An open toothed belt is joined at the carriage that it pulls. Both ends, 15 mm wide and 6 mm apart, lie with their teeth in a grooved jaw that reaches 24.5 mm either way from the middle. Your part holds them in the grooves. A span can pull with 420 N.

Between the ends the jaw has a slot 6 mm wide. Take its floor as datum: the backs of the belt lie 7.85 mm above it. The floor is 5 mm thick, and two M3 x 10 screws come through it from behind, 3.5 mm either side of the belt's middle line.

Room: 49.9 mm along the belt, 9.25 mm either side of its middle line, and 17.5 mm up from the floor. We need 600 a year, and fitters must get the same grip every time without a torque wrench.

The teeth carry the pull; this piece only has to stop them climbing out. The risk is a fitter who crushes the belt or leaves it loose, so the squeeze must come from the shape.

A tongue 5.9 mm wide passes between the belt's ends and bottoms on the slot's floor. The clamping face stands 7.7 mm above the tongue's tip, while the belt's back is at 7.85. Tightened home, it squeezes the belt by 0.15 mm, however hard the screws are turned.

The plate is 49 mm long, to cover all the grooves, 16 mm high for the 15 mm belt, and 5 mm thick. Both M3 threads run through tongue and plate. A 10 mm screw has 5 mm left after the jaw's floor, and all of it bites in the tongue.

It is milled from 6061 with the tongue up. Tip and clamping face then come from one set-up, which is what the squeeze depends on.

The model, in OpenSCAD:

```openscad
// Belt keeper. Two screws draw it onto the back of both belt ends. Its tongue passes between them and bottoms in the jaw, which sets the squeeze.
//
// x runs along the belt, and y up from the slot's floor, which lies at y = 2.5. The belt's middle line is at z = 11.75.

$fn = 96;
eps = 0.01;

belt_pitch = 3;
belt_w = 15;
belt_back = 0.8;
pulley_teeth = 20;
pulley_r = pulley_teeth * belt_pitch / (2 * PI);
belt_mid = 11.75;
jaw_l = 49;
jaw_back = -2.5;
keeper_t = 5;
belt_gap = 6;  // between the belt's ends
belt_nip = 0.15;  // how far the keeper squeezes them
jaw_bridge = 5;  // the jaw's floor under the keeper's tongue
tongue_play = 0.1;
keeper_face = pulley_r + belt_back - belt_nip;
keeper_screws = [belt_mid - 3.5, belt_mid + 3.5];
screw_d = 3;

tip = jaw_back + jaw_bridge;
height = belt_w + 1;

// Block centred on x and on the belt's middle line, from y0 to y1
module block(length, y0, y1) {
    translate([-length / 2, y0, belt_mid - height / 2])
        cube([length, y1 - y0, height]);
}

module keeper() {
    difference() {
        union() {
            block(jaw_l, keeper_face, keeper_face + keeper_t);
            block(belt_gap - tongue_play, tip, keeper_face + eps);
        }
        for (z = keeper_screws)
            translate([0, tip - eps, z])
                rotate([-90, 0, 0])
                    cylinder(d = screw_d, h = keeper_face + keeper_t - tip + 2 * eps);
    }
}

keeper();
```
